A toothed belt drives the elbow reducer of a robot arm. This pulley sits on the reducer's hollow input shaft and also carries the surface that a grease seal runs on.

Distances are from the shaft's end face, outward.

- Shaft: 20 mm bore, 32 mm outside, four M3 threads on a 26 mm circle.
- Seal: between 1.5 and 5.5 mm. It runs on a bought hardened sleeve, 32 mm bore and 7 mm long, pressed onto this part from the shaft side.
- Screw heads round the seal stand up to 12 mm out, from 24 mm radius.
- Belt: 3GT, 6 mm wide. The motor's pulley has 30 teeth between flanges, from 14 to 21.5 mm. The ratio is 1.4.
- A cover's inside lies at 32 mm.
- Up to 2 N m, and up to 4,290 rpm, in dry air outside the seal.
- 300 a year.

A ratio of 1.4 from 30 teeth asks for 42, which gives a rim of 39.3 mm. The part is turned from ready-toothed 3GT stock in 7075 aluminium, so no teeth have to be cut, and its low inertia suits a part that starts and stops with the motor.

Pilot and hub are turned in one chucking, so that the seal's track runs true to the shaft. The pilot is 2 mm long and slips into the 20 mm bore. The hub is 32 mm across and steps up to 33 mm at 7.5 mm, where the pressed sleeve stops; the sleeve then covers 0.5 to 7.5 mm, with the seal well inside.

The teeth run from 14 to 21.5 mm, in line with the motor's pulley and 2 mm clear of the screw heads. They need no flanges, as the motor's pulley guides the belt.

Four M3 screws pass through from the outer face. At 13 mm radius, 2 N m puts 38 N on each.

The part in CadQuery (millimetres):

```python
"""Pulley 42T."""

import math
import cadquery as cq

PLAY = 0.04
LEAD = 0.5
PILOT_H = 2
BELT_PITCH = 3
PITCH_LINE = 0.38
GROOVE_DEPTH, GROOVE_R, GROOVE_TIP_R, GROOVE_MOUTH = 1.14, 0.85, 0.25, 2.3  # 3GT

# size 17 unit
UNIT_BORE = 20
DRIVE = (26, 4, 3)
SEAL = (32, 39, 4)

# pulley
TEETH = 42
WIDTH = 7.5
START = 14
BORE = 18


def polar(r, angle):
    return r * math.cos(math.radians(angle)), r * math.sin(math.radians(angle))


def tangents(circles):
    """For each circle of a chain: where the line to the next one leaves it and lands."""
    lines = []
    for (x0, y0, r0), (x1, y1, r1) in zip(circles, circles[1:] + circles[:1]):
        angle = math.atan2(y1 - y0, x1 - x0) - math.asin((r1 - r0) / math.hypot(x1 - x0, y1 - y0))
        out_x, out_y = math.sin(angle), -math.cos(angle)
        lines.append(((x0 + out_x * r0, y0 + out_y * r0), (x1 + out_x * r1, y1 + out_y * r1)))
    return lines


def contour(plane, circles):
    """The outline of a band laid anticlockwise round a chain of circles."""
    lines = tangents(circles)
    outline = plane.moveTo(*lines[0][0])
    for (_, end), following in zip(lines, lines[1:] + lines[:1]):
        outline = outline.lineTo(*end).tangentArcPoint(following[0], relative=False)
    return outline.close()


def toothed(plane):
    """The section of 3GT pulley stock: round grooves between rounded lands."""
    rim = (TEETH * BELT_PITCH / math.pi - 2 * PITCH_LINE) / 2
    tip = rim - GROOVE_TIP_R
    half = math.degrees(GROOVE_MOUTH / 2 / tip)
    groove = [(tip, -half, GROOVE_TIP_R), (rim - GROOVE_DEPTH + GROOVE_R, 0, -GROOVE_R), (tip, half, GROOVE_TIP_R)]
    return contour(plane, [(*polar(at, 360 * k / TEETH + angle), r) for k in range(TEETH) for at, angle, r in groove])


top = START + WIDTH
pilot_r, track_r = (UNIT_BORE - PLAY) / 2, SEAL[0] / 2
sleeve_length = SEAL[2] + 3
shoulder = LEAD + sleeve_length

hub = (
    cq.Workplane("XZ")
    .polyline([
        (0, -PILOT_H),
        (pilot_r - 0.3, -PILOT_H),
        (pilot_r, -PILOT_H + 0.3),
        (pilot_r, 0),
        (track_r - LEAD, 0),
        (track_r, LEAD),
        (track_r, shoulder),
        (track_r + 0.5, shoulder),
        (track_r + 0.5, START),
        (0, START),
    ])
    .close()
    .revolve(360, (0, 0, 0), (0, 1, 0))
)

teeth = toothed(cq.Workplane("XY", origin=(0, 0, START))).extrude(WIDTH)

result = (
    teeth.union(hub)
    .faces(">Z")
    .workplane(origin=(0, 0, top))
    .hole(BORE)
    .polarArray(DRIVE[0] / 2, 180 / DRIVE[1], 360, DRIVE[1])
    .hole(DRIVE[2] + 0.2)
)
```
